Press on the flat end of an LR6 cell with 1 N or more, whatever the cell's length: that is the job, in a battery toy made 200,000 times a year. From the inner face of the trough's end wall, the cell's end stands between 5.3 and 6 mm. The cell is pushed in by a child at a slant, against this piece. Current is 0.4 A, and 1.7 A stalled. The wall, 1.4 mm thick, has a 4.15 mm round seat on the cell's axis with a 3.9 mm mouth at the top. The trough is 14.8 mm wide, and the axis is 7.15 mm above its floor. A bare lead is twisted on behind the wall.

This contact takes up the cell's tolerance and gives way while the cell is tilted in, so it needs travel. A cone does that in little length: each turn is 1 mm smaller in radius than the one before, more than the 0.8 mm wire, so the turns can sink into each other.

It is wound from one length of nickel-plated spring steel wire. An eye takes the lead, and a close-wound neck, 4 mm outside, clicks through the mouth into the seat. From the neck the wire spirals out flat to 4.8 mm radius. That base lies on the wall and keeps the cone upright.

The free height is 6.85 mm from the wall. A cell at 6 mm still squeezes it by 0.85 mm, for about 2.3 N, and one at 5.45 mm by 1.4 mm, for about 3.8 N. The cubes of the seven rising half turns' radii add up to 321 mm³, so a load on the axis would meet 79,000 × 0.8⁴ / (32 × 321) = 3.15 N/mm; the cell bears on the wire's end, 1.8 mm off the axis, which softens this to about 2.7 N/mm.

Five of the rising half turns have a pitch of 1.8 mm. At 1.6 mm the spring would be 0.5 mm lower: it would miss 1 N by about 0.05 N at 6 mm, and have nothing left for the tolerance on its own height. As it is, 1 N takes 0.37 mm of the 0.85 mm squeeze, which leaves about 0.48 mm for that tolerance. All these forces are estimates to be tested.

CAD program (FreeCAD, mm):

```python
"""Minus contact spring. Z runs along the cell's axis, toward the cell; the wall's inner face is at Z = 3.2, and the eye lies below Z = 0."""

import FreeCAD as App
import Part
from FreeCAD import Vector
from math import cos, pi, radians, sin

CONTACT_WIRE = 0.8
NECK_R = 1.6
NECK_PITCH = 0.9
EYE_R = 1.6
NECK = [(NECK_R, NECK_PITCH)] * 8
MINUS_TURNS = NECK + [(radius, 0) for radius in (2.4, 3.2, 4, 4.8)] + [(4.8, 2)] + [(radius, 1.8) for radius in (4.3, 3.8, 3.3, 2.8, 2.3)] + [(1.8, 1.1)]
turns = MINUS_TURNS

points = [Vector(NECK_R + NECK_PITCH * (1 - a / 360), EYE_R * sin(radians(a)), EYE_R * (cos(radians(a)) - 1)) for a in range(90, 361, 30)]
for k, (radius, pitch) in enumerate(turns):
    centre, z = points[-1].x - radius * (-1) ** k, points[-1].z
    points += [Vector(centre + radius * cos(pi * (k + i / 6)), radius * sin(pi * (k + i / 6)), z + pitch * i / 12) for i in range(1, 7)]

spline = Part.BSplineCurve()
spline.interpolate(points)
path = spline.toShape()
profile = Part.Wire([Part.makeCircle(CONTACT_WIRE / 2, points[0], path.tangentAt(path.FirstParameter))])
wire = Part.Wire([path]).makePipeShell([profile], True, True)

result = wire
Part.show(result)
```
